Operators swing a hanging control panel by a grip at each side. Your part is the grip itself, upright beside the panel and held by two clamps.

Heights count down from the panel's top edge; the panel is 678 mm tall, and the grip shouldn't project past either end. The clamps are centred at 150 and 525 mm, each 44 mm high, with a plain 20.1 mm bore through it. One M5 set screw per clamp bears on the part from behind. It is slid in from an open end, through both bores in turn.

Allow for a 200 N pull by one hand at any point. Hands are oily and often bare. Weight hangs on a long arm, so keep it low. Fifty a year.

Both clamp bores are plain and in line, so a straight round bar of 20 mm does the job and makes a comfortable grip. Drawn 6061-T6 aluminium keeps the weight on the arm low.

The length is 581 mm, from 49 to 630 mm below the panel's top. That leaves 331 mm free between the clamps for a hand and short grips beyond them.

The worst pull is 200 N midway between the clamps or at the lower tip, 83 mm out. Either gives about 16.6 N m. Divided by the bar's 785 mm³ section modulus, that is 21 N/mm², far below what the alloy bears.

The bar is sawn and its ends are faced and chamfered 1.5 mm in the lathe. The chamfers lead it into the bores and leave no sharp edge for bare hands.

The model, in FreeCAD:

```python
"""Bar."""

import FreeCAD as App
import Part
from FreeCAD import Vector

UP = Vector(0, 0, 1)
BAR_D = 20
BAR_Z = (-630, -49)

bar = Part.makeCylinder(BAR_D / 2, BAR_Z[1] - BAR_Z[0], Vector(0, 0, BAR_Z[0]), UP)
bar = bar.makeChamfer(1.5, [e for e in bar.Edges if isinstance(e.Curve, Part.Circle)])

result = bar
Part.show(result)
```
